- Drives a 60-tooth face ring at 30:1 from a servo. The ring's teeth will be cut to suit this piece.
- Datum: x along the pinion's axis, from the plane through the ring's axis. The axes cross square, 28 apart; the pinion lies 18 from the ring's back, on the tooth side. Seen from that side with the servo to the right, it passes below the ring's axis, which calls for a left-hand thread.
- Ring teeth: 76 to 98 across. A hub of 29.5 radius stands inside them.
- Two taper bearings, bore 25, from x 54.5 to 86.5, with a 0.5 shim before them and a 7 mm nut after.
- Clamp ring, bore 18, x 94 to 103, held by a loose 2 mm pin at its middle.
- Servo face at x 107; plain 14 mm shaft, 30 long.
- 120 N m at the ring, both ways; 5.2 N m at the shaft; 3,000 rpm, in grease.
- 400 a year, no gear generator.

A 30:1 ratio on 60 teeth means two starts. With no generator, they are chased on a lathe as a left-hand screw of constant 6.8 lead, on a head that tapers from 17.9 to 14. The steel is 16MnCr5, carburised to 60 HRC on head, neck and collar.

The hub blocks a bearing at the toe, so the head is overhung. Thrust is 120 N m x 2π / (30 x 6.8) = 3.7 kN, and the neck bends most next to the bearings. It is 14.5 thick and runs into a 30 collar with a 5 mm radius.

The journal is ground to 25.006, followed by an M20 x 1 thread for the nut. The tail is its own coupling: a 14 socket with a 2 mm wall, cut by crossed slits 8.5 deep so that it closes on the shaft. The socket ends 1 mm beyond the servo shaft's tip. A 2.3 hole takes the pin loosely.

CAD program (CadQuery, mm):

```python
"""Pinion. Origin at the toe, z toward the motor. The tail is the socket for a 14 mm servo shaft."""

import math
import cadquery as cq

EDGE = 0.4  # edge break, and the mouth of a hole
LEAD_IN = 0.8  # chamfer that a bearing, seal or O-ring passes
PILOT_PLAY = 0.02
JOURNAL_GRIP = 0.006
INPUT_BORE = 25
INPUT_WIDTH = 15
PINION_SHIM = 0.5
FRAME = 120
STARTS = 2
LEAD, FLANK, TAPER = 6.8, 22.5, 6  # mm a turn; degrees; degrees a side
TOOTH_DEPTH = 1.75
TIP_CLEARANCE = 0.2
ROOT_WIDTH, ROOT_R = 0.5, 0.25  # of the pinion's groove
TOE_X, TOE_D, TOE_CHAMFER, HEAD_LENGTH, HEEL_SLOPE = 24, 14, 0.6, 18.5, 30
CASE_THICK = 20
ADAPTER_THICK = 27
RIB = 2
MOTOR_SHAFT = 14
MOTOR_SHAFT_ROOM = 31
MOTOR_PILOT_DEPTH = 4
NECK_D, NECK_R, COLLAR_D, COLLAR = 14.5, 5, 30, 2.5  # the case-hardened neck bears 160 MPa of bending at 120 N m, 200 in its blend
COLLAR_RELIEF_R, COLLAR_RELIEF = 0.5, 0.3  # round grinding relief at the journal's shoulder
PINION_THREAD = 20
PINION_RELIEF_D = 18.4
PINION_RELIEF = 2
TAIL_D, TAIL_SLIT, TAIL_SLIT_DEPTH = 18, 1, 8.5
CLAMP_WIDTH = 9
CLAMP_PIN = (2, 14)
CLAMP_PIN_PLAY = 0.3
CASE_X = FRAME / 2
ADAPTER_X = CASE_X + CASE_THICK
MOTOR_X = ADAPTER_X + ADAPTER_THICK
COLLAR_X = 54
RIB_X = COLLAR_X + PINION_SHIM + INPUT_WIDTH
TAIL_X = MOTOR_X - MOTOR_PILOT_DEPTH
CLAMP_X = TAIL_X - CLAMP_WIDTH
PINION_LENGTH = TAIL_X - TOE_X


def tan(degrees):
    return math.tan(math.radians(degrees))


def corners(outline):
    """An outline of (diameter, z) or (diameter, z, chamfer) as plain (diameter, z) points."""
    points = []
    for k, (d, z, *cut) in enumerate(outline):
        for other in (outline[k - 1], outline[(k + 1) % len(outline)]) if cut else ():
            share = cut[0] / math.hypot((other[0] - d) / 2, other[1] - z)
            points.append((d + (other[0] - d) * share, z + (other[1] - z) * share))
        if not cut:
            points.append((d, z))
    return points


def half_section(outline, plane="XZ"):
    """The sketch that is revolved into a turned shape."""
    return cq.Workplane(plane).polyline([(d / 2, z) for d, z in corners(outline)]).close()


def band(inner, outer, z, width):
    """The outline of a plain ring: a groove, an undercut, a shim."""
    return [(inner, z), (outer, z), (outer, z + width), (inner, z + width)]


def pinion_root(z):
    """Radius of the pinion's root cone, z from its toe."""
    return TOE_D / 2 - TOOTH_DEPTH + z * tan(TAPER)


HEEL_D = TOE_D + 2 * HEAD_LENGTH * tan(TAPER)
NECK_FROM = HEAD_LENGTH + (HEEL_D - NECK_D) / 2 / tan(HEEL_SLOPE)
JOURNAL_FROM, TAIL_FROM = COLLAR_X - TOE_X, CLAMP_X - TOE_X
SOCKET_FROM = MOTOR_X - MOTOR_SHAFT_ROOM - TOE_X
COLLAR_FROM, JOURNAL_TO = JOURNAL_FROM - COLLAR, RIB_X + RIB + INPUT_WIDTH - 1 - TOE_X
JOURNAL_D, TAIL_FIT = INPUT_BORE + JOURNAL_GRIP, TAIL_D - PILOT_PLAY
PINION_HEAD = [(TOE_D, 0, TOE_CHAMFER), (HEEL_D, HEAD_LENGTH), (NECK_D, NECK_FROM), (NECK_D, COLLAR_FROM), (COLLAR_D, COLLAR_FROM, EDGE)]
PINION_JOURNAL = [(COLLAR_D, JOURNAL_FROM), (JOURNAL_D, JOURNAL_FROM), (JOURNAL_D, JOURNAL_TO, LEAD_IN), (PINION_THREAD, JOURNAL_TO)]
PINION_TAIL = [(PINION_THREAD, TAIL_FROM, EDGE), (TAIL_FIT, TAIL_FROM), (TAIL_FIT, PINION_LENGTH, EDGE)]
PINION_SOCKET = [(MOTOR_SHAFT, PINION_LENGTH, EDGE), (MOTOR_SHAFT, SOCKET_FROM), (0, SOCKET_FROM), (0, 0)]
PINION_UNDERCUT = band(PINION_RELIEF_D, PINION_THREAD + 1, JOURNAL_TO, PINION_RELIEF)
COLLAR_RELIEF_AT = (JOURNAL_D / 2 - COLLAR_RELIEF + COLLAR_RELIEF_R, JOURNAL_FROM + COLLAR_RELIEF_R)
CLAMP_PIN_Z = TAIL_FROM + CLAMP_WIDTH / 2


def groove_section(z):
    """The pinion's groove, in the plane through the axis where its middle lies z from the toe."""
    angle = -2 * math.pi * z / LEAD
    x, y = math.cos(angle), math.sin(angle)
    root = pinion_root(z)
    high = TOOTH_DEPTH + 2 * TIP_CLEARANCE
    plane = cq.Plane(origin=(root * x, root * y, z), xDir=(0, 0, 1), normal=(-y, x, 0))
    points = [
        (-ROOT_WIDTH / 2, 0),
        (ROOT_WIDTH / 2, 0),
        (ROOT_WIDTH / 2 + high * tan(FLANK), high),
        (-ROOT_WIDTH / 2 - high * tan(FLANK), high),
        (-ROOT_WIDTH / 2, 0),
    ]
    return cq.Sketch().polygon(points).vertices("<Y").fillet(ROOT_R).reset().moved(plane.location)


groove = cq.Workplane("XY")
for half_turn in range(-1, 7):
    sections = [groove_section(LEAD * (half_turn + (k - 1) / 12) / 2) for k in range(13)]
    groove = groove.union(cq.Workplane("XY").placeSketch(*sections).loft(clean=False), clean=False)

pinion = half_section(PINION_HEAD + PINION_JOURNAL + PINION_TAIL + PINION_SOCKET).revolve(360, (0, 0, 0), (0, 1, 0))
pinion = (
    pinion.edges("%CIRCLE")
    .filter(lambda e: abs(e.Center().z - COLLAR_FROM) < 1e-3 and abs(e.radius() - NECK_D / 2) < 1e-3)
    .fillet(NECK_R)
)
pinion = pinion.cut(half_section(PINION_UNDERCUT).revolve(360, (0, 0, 0), (0, 1, 0)))
pinion = pinion.cut(
    cq.Workplane(
        obj=cq.Solid.makeTorus(COLLAR_RELIEF_AT[0], COLLAR_RELIEF_R, cq.Vector(0, 0, COLLAR_RELIEF_AT[1]), cq.Vector(0, 0, 1))
    )
)
for start in range(STARTS):
    pinion = pinion.cut(groove.rotate((0, 0, 0), (0, 0, 1), 360 / STARTS * start))
for size in ((PINION_THREAD, TAIL_SLIT), (TAIL_SLIT, PINION_THREAD)):
    pinion = pinion.cut(cq.Workplane("XY", origin=(0, 0, PINION_LENGTH)).rect(*size).extrude(-TAIL_SLIT_DEPTH))
pinion = pinion.cut(
    cq.Workplane("XZ", origin=(0, TAIL_D / 2, CLAMP_PIN_Z))
    .circle((CLAMP_PIN[0] + CLAMP_PIN_PLAY) / 2)
    .extrude((TAIL_D - MOTOR_SHAFT) / 2 + 1)
)

result = pinion
```
